A 1.45 kg battery pack, 150 mm across the robot, 80 mm front to back and 70 mm high, lies on the belly sheet of a stair-climbing robot. It needs a seat that keeps it from sliding forward or back on slopes of 35 degrees. The pack stands on foam pads that are 2 mm thick once squeezed. A strap runs across the robot over the pack, with its feet beside the pack's ends. Four M4 screws come up through the belly into those feet, at ±88 mm across and ±12 mm front to back from the pack's centre. Two cross members stand 94 mm apart, in front of the pack and behind it. Some damp may get in from below. One per robot makes 60 a year.

On a 35° slope the pack pushes with only 1.45 x 9.81 x sin 35° = 8 N, so the seat needs shape more than strength. One strip of 1.5 mm 5052 with two plain bends gives that, at 60 a year without tools.

The bends raise a lip, 14 mm high, along the pack's front and back. Above the floor and the squeezed pads, it still holds the lowest 10.5 mm of the pack. The lips are 81.6 mm apart inside, which gives the pack 0.8 mm of play on each side. Over the lips the tray is 84.6 mm. It is screwed to the belly first, and rises between the cross members with it, with 4.7 mm at each.

It is 194 mm long, 22 mm past the pack at both ends, so the strap's feet stand on it. The same four screws then clamp belly, tray and strap together through 4.5 mm holes. The floor is closed and shields the pack's underside, which stands 3.5 mm above the belly on floor and pads. The tray's two ends are open: water can run out there, but splashes can also reach the pack.

The model, in build123d:

```python
"""Battery tray."""

from build123d import *

SIDES = (1, -1)  # right, left
CLEAR = {3: 3.4, 4: 4.5, 5: 5.5, 6: 6.6, 8: 9}
SHEET = 1.5
BATTERY = (150, 80, 70)
STRAP_FOOT = 22
TRAY_LIP = 14
BATTERY_PLAY = 0.8
STRAP_SCREWS = [(s * 88, y) for s in SIDES for y in (-12, 12)]


def inset(points, by, closed=False):
    """A clockwise line of corners, moved inward."""
    pts, out = [Vector(p) for p in points], []
    for k, p in enumerate(pts):
        ways = [(b - a).normalized() for a, b, there in ((pts[k - 1], p, k > 0), (p, pts[(k + 1) % len(pts)], k < len(pts) - 1)) if there or closed]
        a, b = (Vector(w.Y, -w.X) for w in (ways[0], ways[-1]))
        q = p + (a + b) * (by / (1 + a.dot(b)))
        out.append((q.X, q.Y))
    return out


def bent(points, plane, t=SHEET):
    """Section of a bent strip: points lie on one face, the metal to their right; the inside radius is one thickness."""
    other = inset(points, t)
    face = Face(Wire.make_polygon([*points, *other[::-1]]))
    for k in range(1, len(points) - 1):
        left = (Vector(points[k]) - Vector(points[k - 1])).cross(Vector(points[k + 1]) - Vector(points[k])).Z > 0
        for p, r in ((points[k], t if left else 2 * t), (other[k], 2 * t if left else t)):
            face = face.fillet_2d(r, [face.vertices().sort_by_distance(p)[0]])
    return plane * face


class Drilled(BasePartObject):
    """A plain hole down from each location."""

    def __init__(self, d, depth):
        super().__init__(Solid.make_cylinder(d / 2, depth, Plane((0, 0, -depth))), mode=Mode.SUBTRACT)


half = BATTERY[1] / 2 + SHEET + BATTERY_PLAY
with BuildPart() as p:
    extrude(bent([(half, TRAY_LIP), (half, 0), (-half, 0), (-half, TRAY_LIP)], Plane.YZ), BATTERY[0] / 2 + STRAP_FOOT, both=True)
    with Locations(*[(x, y, SHEET) for x, y in STRAP_SCREWS]):
        Drilled(CLEAR[4], SHEET)

result = p.part
```
